- Job: hold dicing tape taut round a panel of up to 280 x 230 mm, with 30 mm of free tape along each side.
- Fits 300 mm film-frame machines: 380 +0/-0.5 mm across flats both ways, 1.5 ±0.06 mm thick, corners inside a 450 mm circle.
- Datum: right flat and gripper edge, marked face toward you. Pins are 3.2 mm.
  - 60° V: pin centre at 100, 18.
  - 120° step: corner at 276, 19.6; floor runs left.
  - Identity tag, 29 x 3 x 0.8 mm: centre at 189.9, 21.4, long side along the gripper edge. It needs 3.5 mm clear of metal all round for soft resin, and lies 0.2 mm below the marked face.
- Back takes the tape: unbroken land 10 mm wide, pull 0.1 N/mm. A steel blade trims on it.
- Flat within 0.2 mm; springs back after handling; 450 g at most.
- Water, alcohol, 80 °C.
- 3,000 a year, no blanking die.

The blade and rough handling call for a hard, springy plate that stands water: stainless 420, laser cut from 1.8 mm sheet, hardened between flat platens and ground to 1.5 mm.

A round opening with 30 mm of free tape at the panel's corners would need a 211 mm radius and break through the flats. The window is therefore 340 x 290 mm, clipped by a 402 mm circle, which leaves about 20 mm of free tape at the panel's corners. Outer corners on a 430 mm circle leave webs of 14 mm, and the plate weighs about 400 g.

The V's apex lies 3.2 mm below the pin's centre, so the pin touches both flanks. Roots of R0.8 stay clear of it.

The tag gets a blind pocket, 37 x 10 mm and 1 mm deep, milled while the steel is soft. The 0.5 mm floor keeps the tape face whole. A 0.2 mm chamfer ends level with the tag's top. Outline and window edges are rounded to R0.2 to spare tape and gloves.

CAD program (build123d, mm):

```python
"""Frame plate. The origin is midway between the flats, the tape face lies on z = 0, and the gripper's tab points to +y."""

from math import cos, isclose, radians, sin
from build123d import *

FLATS = 379.8  # within 380 +0/-0.5
THICKNESS = 1.5
EDGE_BREAK = 0.2  # so that no edge cuts tape or glove
TAB_D = 400
PIN_D = 3.2  # the machine's locating pins
PIN_X, PIN_Y, V_ANGLE = FLATS / 2 - 100, FLATS / 2 - 18, 60
STEP_X, STEP_Y, STEP_ANGLE = FLATS / 2 - 276, FLATS / 2 - 19.6, 120
WINDOW_W, WINDOW_H, WINDOW_D = 340, 290, 402
CORNER_D = 430
SHOULDER_Y = 178  # the edge beyond the V notch
FLAT_R, SHOULDER_R, LIP_R, WINDOW_R, ROOT_R = 20, 12, 4, 5, 0.8
POCKET_Y = 168.5
POCKET_L, POCKET_W, POCKET_R = 37, 10, 1.6
POCKET_DEPTH = 1
V_Y = PIN_Y - PIN_D / 2 / sin(radians(V_ANGLE / 2))  # the V's apex: both flanks touch the pin


def wedge(x, y, first, angle):
    """Corners of a notch that opens from (x, y), anticlockwise from the direction first."""
    reach = FLATS / 4
    return [(x, y), *((x + reach * cos(radians(a)), y + reach * sin(radians(a))) for a in (first, first + angle))]


with BuildPart() as plate:
    with BuildSketch() as outline:
        Circle(CORNER_D / 2)
        split(bisect_by=Plane.XZ.offset(-SHOULDER_Y))
        Circle(TAB_D / 2)
        Rectangle(FLATS, FLATS, mode=Mode.INTERSECT)
        Polygon(*wedge(PIN_X, V_Y, 90 - V_ANGLE / 2, V_ANGLE), align=None, mode=Mode.SUBTRACT)
        Polygon(*wedge(STEP_X, STEP_Y, 180 - STEP_ANGLE, STEP_ANGLE), align=None, mode=Mode.SUBTRACT)
        corners = outline.vertices().sort_by(Axis.X)
        flat_ends = [v for v in corners if isclose(max(abs(v.X), abs(v.Y)), FLATS / 2)]
        step_end, step_root, step_lip, v_lip, v_root, v_outer_lip, shoulder_end = (
            v for v in corners if v not in flat_ends)
        for group, radius in ((flat_ends, FLAT_R), ([step_end, step_lip, shoulder_end], SHOULDER_R),
                              ([v_lip, v_outer_lip], LIP_R), ([step_root, v_root], ROOT_R)):
            fillet([outline.vertices().sort_by_distance(v)[0] for v in group], radius)
    extrude(amount=THICKNESS)
    with BuildSketch() as window:
        Circle(WINDOW_D / 2)
        Rectangle(WINDOW_W, WINDOW_H, mode=Mode.INTERSECT)
        fillet(window.vertices(), WINDOW_R)
    extrude(amount=THICKNESS, mode=Mode.SUBTRACT)
    fillet(plate.faces().filter_by(Plane.XY).edges(), EDGE_BREAK)
    with BuildSketch(Plane.XY.offset(THICKNESS)), Locations((0, POCKET_Y)):
        RectangleRounded(POCKET_L, POCKET_W, POCKET_R)
    extrude(amount=-POCKET_DEPTH, mode=Mode.SUBTRACT)
    chamfer(plate.edges(Select.LAST).group_by(Axis.Z)[-1], EDGE_BREAK)

result = plate.part
```
